This cover closes a robot's left upper arm round a 64 mm drive that hangs on the arm's axis down to z = −145, measured from the shoulder's centre (x outward, y back, z up). It is carried by an aluminium front plate at y = −52 to −43, which has a 44 mm radius about the shoulder, a tongue down to z = −112, a lug on each side out to x = ±44, an M2.5 thread in the outer lug at x = 40, z = −26 and M3 threads at x/z −11/−48, 11/−48 and 0/−106 that also hold an outer cap from y = −55. The arm's cable and two hoses come from under that cap and go in through a 10 mm hole in the plate at x = 0, z = −50. A rear cheek reaches y = 59, a bracket on the body side sweeps through the space inward of the shoulder and above z = −60 as the arm lifts, and the cover has to slide on from below, 20 times a year.

The cover has to pass over a finished drive, so it is a sleeve, open at both ends and pushed up from below. Its curved, bevelled form and the small number suit PA12 powder printing. The wall is 2.5 mm.

The section grows from 86 × 84 mm at the bottom to 88 × 117 mm at z = −68, where it must go round the rear cheek. Its back at y = 62 leaves 0.5 mm inside.

A 44.5 mm radius is cut away about the shoulder, and the inner side is open above z = −60, so the bracket can sweep past. On the outer side a narrow wing remains up to the shoulder line.

The bracket needs this opening only behind y = −43, but if it stopped there, a free horn would stand beside the plate's inner lug up to z = 0, on a neck at z = −28 that is a triangle of only 3 × 3.6 mm. In PA12 (48 MPa) some 2 N at its tip would snap it off. So the same cut runs out through the front, and leaves the inner lug bare.

In front, a recess fits round the aluminium plate with 0.2 to 1 mm of play. Three of the cap's M3 screws pass through small bosses and clamp the shell too. One M2.5 screw holds the wing. A slot 11 mm wide lets the cable and hoses through. Shallow panel fields and an index mark complete the front.

CAD program (CadQuery, mm):

```python
"""Left upper arm shell."""

import math
import cadquery as cq

CLEARANCE = {2: 2.4, 2.5: 2.9, 3: 3.4, 4: 4.5, 5: 5.5}  # ISO 273 medium
SUNK_HEAD = 2.24
WALL = 2.5
ARM_FRONT = (-52, -43)
ARM_SHELF = (-68, -58)
SHOULDER_R = 44
ARM_SKIN = -55
SHELL_LUG = (40, -26, 4)
ARM_ROWS = [(-144, -43, 43, -42, 42, 22), (-130, -43, 44, -50, 46, 22), (-116, -40, 45, -55, 50, 20), (-95, -37, 46, -55, 56, 17), (-68, -40, 48, -55, 62, 16), (-30, -49, 51, -55, 62, 12), (0, -51, 52, -55, 62, 9)]  # z, inner, outer, front, back, bevel
SHOULDER_CAP_BOLTS = [(-11, -48), (11, -48), (0, -106)]


def plane(level):
    """The workplane at y = level; it reads (x, z) and extrudes towards the front, -y."""
    return cq.Workplane("XZ", origin=(0, level, 0))


def outline(points):
    """A polygon with round corners; the third number is the corner's radius."""
    corners, arcs = [cq.Vector(*p[:2]) for p in points], []
    for k, here in enumerate(corners):
        r = points[k][2]
        back, ahead = (corners[k - 1] - here).normalized(), (corners[(k + 1) % len(corners)] - here).normalized()
        half = back.getAngle(ahead) / 2
        run = r / math.tan(half)
        arcs.append((here + back * run, here + (back + ahead).normalized() * (r / math.sin(half) - r), here + ahead * run))
    return chained(arcs)


def chained(arcs):
    edges = []
    for arc, following in zip(arcs, arcs[1:] + arcs[:1]):
        if len(arc) == 3:
            edges.append(cq.Edge.makeThreePointArc(*arc))
        if (following[0] - arc[-1]).Length > 1e-6:
            edges.append(cq.Edge.makeLine(arc[-1], following[0]))
    return cq.Wire.assembleEdges(edges)


def wrap(*circles):
    """The outline of a band drawn anticlockwise round circles (u, v, radius)."""
    turns = [math.atan2(b[1] - a[1], b[0] - a[0]) - math.acos((a[2] - b[2]) / math.dist(a[:2], b[:2])) for a, b in zip(circles, circles[1:] + circles[:1])]
    arcs = []
    for k, (u, v, r) in enumerate(circles):
        start, sweep = turns[k - 1], (turns[k] - turns[k - 1]) % math.tau
        arcs.append([cq.Vector(u + r * math.cos(start + sweep * t), v + r * math.sin(start + sweep * t)) for t in ((0, 0.5, 1) if r else (0, 1))])
    return chained(arcs)


def oblong(u0, u1, v0, v1):
    return [(u0, v0), (u1, v0), (u1, v1), (u0, v1)]


def inset(points, by):
    """An anticlockwise polygon drawn in on all sides."""
    out = []
    for k, p in enumerate(points):
        here = cq.Vector(*p[:2])
        a, b = (here - cq.Vector(*points[k - 1][:2])).normalized(), (cq.Vector(*points[(k + 1) % len(points)][:2]) - here).normalized()
        moved = here + cq.Vector(-a.y - b.y, a.x + b.x) * (by / (1 + a.dot(b)))
        out.append((moved.x, moved.y, *p[2:]))
    return out


def sculpted(rows, section, wall=0, steps=20):
    """A smooth solid along z through rows (z, sizes...); section makes a polygon with round corners of each row. With a wall: the room inside."""
    rates = [[(v - u) / (b[0] - a[0]) for u, v in zip(a, b)] for a, b in zip(rows, rows[1:])]
    slopes = [rates[0], *([2 * p * q / (p + q) if p * q > 0 else 0 for p, q in zip(a, b)] for a, b in zip(rates, rates[1:])), rates[-1]]
    wires, low, high = [], rows[0][0] - bool(wall), rows[-1][0] + bool(wall)
    for n in range(steps + 1):
        z = low + (high - low) * n / steps
        k = max([0, *(i for i, row in enumerate(rows[:-1]) if row[0] <= z)])
        h = rows[k + 1][0] - rows[k][0]
        t = (z - rows[k][0]) / h
        row = [(1 + 2 * t) * (1 - t) ** 2 * a + t * (1 - t) ** 2 * h * p + t * t * (3 - 2 * t) * b + t * t * (t - 1) * h * q for a, b, p, q in zip(rows[k], rows[k + 1], slopes[k], slopes[k + 1])]
        wires.append(outline(inset(section(*row[1:]), wall)).moved(cq.Location(cq.Vector(0, 0, z))))
    return cq.Workplane(obj=cq.Solid.makeLoft(wires))


def recess(skin, points, radius, depth):
    """A shallow field in the front of a sculpted cover."""
    field = plane(-12).polyline(points).close().extrude(138).edges("|Y").fillet(radius)
    return field.cut(skin.translate((0, depth, 0)))


def sunk_hole(spot, d, grip, room=12):
    """A clearance hole with its countersink, from the back of the front wall outwards."""
    r, top = CLEARANCE[d] / 2, (SUNK_HEAD * d + 0.1) / 2
    neck = grip - (top - r - 0.05)
    return (
        cq.Workplane("XY", origin=(spot[0], ARM_FRONT[0], spot[1]))
        .polyline([(0, 0), (r, 0), (r, -neck), (top, -grip - 0.05), (top, -grip - room), (0, -grip - room)])
        .close()
        .revolve(360, (0, 0), (0, 1))
    )


def arm_section(inner, outer, front, back, bevel):
    return [(inner + bevel, front, 5), (outer - bevel, front, 5), (outer, front + bevel * 1.2, 8), (outer, back - bevel, 8), (outer - bevel, back, 8), (inner + bevel, back, 8), (inner, back - bevel, 8), (inner, front + bevel * 1.2, 8)]


def make_upper_arm_shell():
    skin = sculpted(ARM_ROWS, arm_section)
    shell = skin.cut(sculpted(ARM_ROWS, arm_section, WALL))
    lug = plane(ARM_FRONT[1] + 3).center(*SHELL_LUG[:2]).circle(SHELL_LUG[2] + 2.5).extrude(ARM_FRONT[1] + 3 - ARM_SKIN)
    shell = shell.union(lug)

    # room for the front plate's lugs
    side = SHOULDER_R + 0.4
    lug_room = (
        plane(ARM_FRONT[1] + 3.1)
        .polyline([(30, -50), (side, SHELL_LUG[1] - 2), (side, 1), (-side, 1), (-side, SHELL_LUG[1] - 2), (-30, -50)])
        .close()
        .extrude(ARM_FRONT[1] + 3.1 - ARM_FRONT[0])
    )
    shell = shell.cut(lug_room)
    shell = shell.cut(sunk_hole(SHELL_LUG[:2], 2.5, ARM_FRONT[0] - ARM_SKIN))

    shoulder = plane(70).center(0, 15).slot2D(30 + 2 * (SHOULDER_R + 0.5), 2 * (SHOULDER_R + 0.5), 90).extrude(140)
    shell = shell.cut(shoulder)

    # room for the bracket; through the front too, or a thin horn would stand there
    bracket_room = (
        plane(70)
        .polyline([(0, 0), (0, 10), (-80, 10), (-80, -60), (-32, -60)])
        .close()
        .extrude(140)
        .edges(cq.selectors.NearestToPointSelector((-32, 0, -60)))
        .fillet(6)
    )
    shell = shell.cut(bracket_room)

    front_plate = wrap((0, 0, SHOULDER_R + 0.3), (-24.3, ARM_SHELF[0], 0), (-8, -112, 1), (8, -112, 1), (24.3, ARM_SHELF[0], 0))
    shell = shell.cut(
        plane(ARM_FRONT[1]).placeSketch(cq.Sketch().face(front_plate)).extrude(ARM_FRONT[1] - ARM_FRONT[0] + 0.2)
    )

    shell = shell.cut(recess(skin, [(27, -52), (36, -44), (35, -86), (27, -96)], 1.5, 1))
    shell = shell.cut(recess(skin, oblong(-15, 15, -136, -124), 2, 1))
    shell = shell.cut(recess(skin, oblong(-2, 2, -146, -138), 1, 1.2))  # index mark
    shell = shell.cut(plane(-45).center(0, -45.5).slot2D(22, 11, 90).extrude(25))

    seats = plane(ARM_FRONT[0]).pushPoints(SHOULDER_CAP_BOLTS)
    shell = shell.union(seats.circle(3.5).extrude(2))
    holes = plane(ARM_FRONT[0]).pushPoints(SHOULDER_CAP_BOLTS).circle(CLEARANCE[3] / 2).extrude(5)
    return shell.cut(holes)


result = make_upper_arm_shell()
```
